Five small soft wheels sit side by side on a shaft and push balls toward a robot's thrower. This is the hard centre that all five share: three get a plain tread of 30 mm diameter, and two get a tread with flaps that reach 45 mm.

The shaft is a 5 mm hexagon. The wheels touch each other at 15 mm pitch, with a collar at each end of the row. The treads are moulded onto the centre and need at least 2.5 mm of depth everywhere. M3 screws should be able to pass through at 8 mm from the axis.

If a ball jams under one wheel, that wheel takes the gearmotor's whole stall torque of 3.2 N m. The normal speed is 125 rpm. Dry indoor use; 15,000 a year.

The jam decides the length of the drive. With 3.2 N m on one wheel, each corner of the hexagon presses square on its flat with about 370 N, as its lever is only half a flat, 1.44 mm. So the bore runs the full 15 mm. That length also fills the wheel's pitch, and the row needs no spacers.

The rim is 22 mm across. It leaves 4 mm under the plain tread, and the flap tread fits it too, so one mould serves all five wheels. A rib 1 mm high round the middle keeps the tread from sliding off sideways. Against turning, the bond has to hold: 3.2 N m at 11 mm radius is 290 N over about 1,040 mm², or 0.28 MPa.

Ten 3.1 mm holes at 8 mm radius pass M3 screws. They also core out the nylon, with 1.8 mm left between holes and at least 1.3 mm outside them, at the drafted rim's ends. The part is injection moulded in PA6, with its bore drafted both ways from the middle.

The part in build123d (millimetres):

```python
"""Feed hub."""

import math
from build123d import *

RAIL = 15
PITCH = 8
CORED_BORE = 5.1
MOUTH_D = 6.5
DRAFT = 0.6
WHEEL_W = 15
GRID_HOLE = 3.1
KEY_H, KEY_W = 1, 2  # the rib that keys a tread to its hub
FEED_HUB_R = 11
FEED_HOLES = 10
EZ = Vector(0, 0, 1)


def slope(height):
    """What a drafted wall loses over its height."""
    return height * math.tan(math.radians(DRAFT))


def hexagon(across_flats):
    with BuildSketch(mode=Mode.PRIVATE) as sketch:
        RegularPolygon(across_flats / 2, 6, major_radius=False)
    return sketch.sketch


def half_section(points):
    """A closed outline of (radius, z) points, ready to revolve about z."""
    return Plane.XZ * Face(Wire.make_polygon([(r, z, 0) for r, z in points]))


def lead_in(z, way, d=MOUTH_D):
    """The chamfer at a bore's mouth on the plane z; way is the side on which the open air lies."""
    return Solid.make_cone(d / 2, d / 2 - 1, 1, Plane((0, 0, z), z_dir=EZ * -way))


def cored_bore(low, high, waist=0):
    """The hexagon bore of a moulding, drafted both ways from its waist and chamfered at the mouths that lie off it."""
    with BuildPart(mode=Mode.PRIVATE) as bore:
        extrude(Pos(0, 0, waist) * hexagon(CORED_BORE), RAIL, both=True, taper=-DRAFT)
        add([lead_in(z, way) for z, way in ((low, -1), (high, 1)) if z != waist])
    return bore.part


def keyed_rim(r, width):
    """The face that a tread is moulded onto, from its lower edge to its upper."""
    half = [(r - 2 * slope(width / 2), width / 2), (r, KEY_W / 2), (r + KEY_H, KEY_W / 2 - 0.3)]
    return [(x, -z) for x, z in half] + half[::-1]


with BuildPart() as hub:
    revolve(half_section([(0, -WHEEL_W / 2), *keyed_rim(FEED_HUB_R, WHEEL_W), (0, WHEEL_W / 2)]))
    with PolarLocations(PITCH, FEED_HOLES):
        Hole(GRID_HOLE / 2)
    add(cored_bore(-WHEEL_W / 2, WHEEL_W / 2), mode=Mode.SUBTRACT)

result = hub.part
```
